- Top plate of a small wooden motorized car; it ties the chassis together and carries motor, cells and switch.
- Datum: middle of the underside; x across, y to the rear, z up.
- Below: two rails, 148 long and 5 wide, centred at x = ±16.5. Pegs 2 mm across stand 3.2 mm or less out of them at y = ±38.
- Motor: can 23.8 mm across, lying crosswise from x = -7.5 to 15.5. Its axis must sit at y = 38.8, z = 16.6, because that sets the gear mesh.
- Motor clamp: two 2.6 mm tapping screws at x = 3, y = 21.8 and 55.8, reaching 5.4 mm down.
- Switch: round foot, 8 x 5 mm, at x = -5.5, y = 65.
- Battery holder: 58 x 31.4 mm, taped down, centred at y = -16.
- A gear turns beyond x = -22.5.
- Loads: 100 N palm on the nose; 50 N along the car at the motor's axis.
- Dry rooms; 10,000 a year, from a line that works straight strip.

The line works straight strip, so this is a plain length of planed pine, 148 x 38 x 5.5 mm, flush with the rails' outer sides. The thickness follows from the screws: they reach 5.4 mm and must not come through.

The motor's axis at 16.6 mm puts the underside of the can at 4.7 mm, so I sink a trough 0.8 mm deep. Its radius is 12 mm against the can's 11.9, and the can rests on the floor line. At 23.2 mm long it leaves 0.2 mm of end play and stops the motor sliding toward the wheel. A keyseat cutter makes it in one plunge.

All holes are drilled in one jig from the same end stop: four blind ones of 2.1 mm for the pegs, 3.2 deep so that they stay under the surface, two 1.7 mm pilots, and one of 8.3 mm for the switch's foot, which leaves room for glue. Tumbling eases the edges for children's hands. The rails carry the palm's load along both sides.

The model, in build123d:

```python
"""Deck. Underside at z = 0, grain along y."""

from math import radians, sqrt, tan
from build123d import *

CHASSIS_L = 148  # equal overhangs
DECK_W, DECK_T = 38, 5.5
RAIL_T = 5
WOOD_EDGE_R, WOOD_END_R = 1, 0.4
WHEELBASE, AXLE_DROP = 110, 6.5  # the axles lie this far under the deck
LEAD_IN = 0.4  # chamfer at the mouth of a bore
DOWEL_PITCH = 76
DOWEL_HOLE_D = 2.1
DOWEL_IN_DECK = 3.2
RAIL_X = (DECK_W - RAIL_T) / 2
DECK_TOP = AXLE_DROP + DECK_T
MODULE = 1
CENTRE_PLAY = 0.2
PINION_TEETH = 18
GEAR_TEETH = 38
CENTRES = MODULE * (PINION_TEETH + GEAR_TEETH) / 2 + CENTRE_PLAY
MOTOR_D = 23.8
MOTOR_L = 27
NOSE_L = 4
MOTOR_X = -11.5
SEAT_D, SEAT_DEPTH, SEAT_PLAY = 24, 0.8, 0.2
SEAT_X, SEAT_L = MOTOR_X + (NOSE_L + MOTOR_L) / 2, MOTOR_L - NOSE_L + SEAT_PLAY
MOTOR_RISE = MOTOR_D / 2 - SEAT_DEPTH
MOTOR_Z = DECK_TOP + MOTOR_RISE
MOTOR_Y = WHEELBASE - sqrt(CENTRES**2 - MOTOR_Z**2)
STRAP_X = 3
SCREW_PITCH, SCREW_PILOT_D = 34, 1.7
SWITCH_X, SWITCH_Y = -5.5, 120
SWITCH_HOLE_D = 8.3


def drilled_hole(depth):
    """A blind dowel hole with its lead-in and drill point, mouth at z = 0, running up."""
    r = DOWEL_HOLE_D / 2
    with BuildSketch(Plane.XZ) as section:
        Polygon((0, 0), (r + LEAD_IN, 0), (r, LEAD_IN), (r, depth), (0, depth + r / tan(radians(59))), align=None)
    with BuildPart() as hole:
        revolve(section.sketch, Axis.Z)
    return hole.part


hole = drilled_hole(DOWEL_IN_DECK)
with BuildPart() as deck:
    with BuildSketch(Plane.XZ):
        with Locations((0, DECK_T / 2)):
            RectangleRounded(DECK_W, DECK_T, WOOD_EDGE_R)
    extrude(amount=CHASSIS_L / 2, both=True)
    fillet(deck.faces().filter_by(Axis.Y).edges(), WOOD_END_R)
    with GridLocations(2 * RAIL_X, DOWEL_PITCH, 2, 2):
        add(hole, mode=Mode.SUBTRACT)
    with Locations((SWITCH_X, SWITCH_Y - WHEELBASE / 2, DECK_T)):
        CounterSinkHole(SWITCH_HOLE_D / 2, SWITCH_HOLE_D / 2 + LEAD_IN, counter_sink_angle=90)
    with Locations((SEAT_X, MOTOR_Y - WHEELBASE / 2, DECK_T - SEAT_DEPTH + SEAT_D / 2)):
        Cylinder(SEAT_D / 2, SEAT_L, rotation=(0, 90, 0), mode=Mode.SUBTRACT)
    with Locations((STRAP_X, MOTOR_Y - WHEELBASE / 2, DECK_T)), GridLocations(0, SCREW_PITCH, 1, 2):
        Hole(SCREW_PILOT_D / 2)

result = deck.part
```
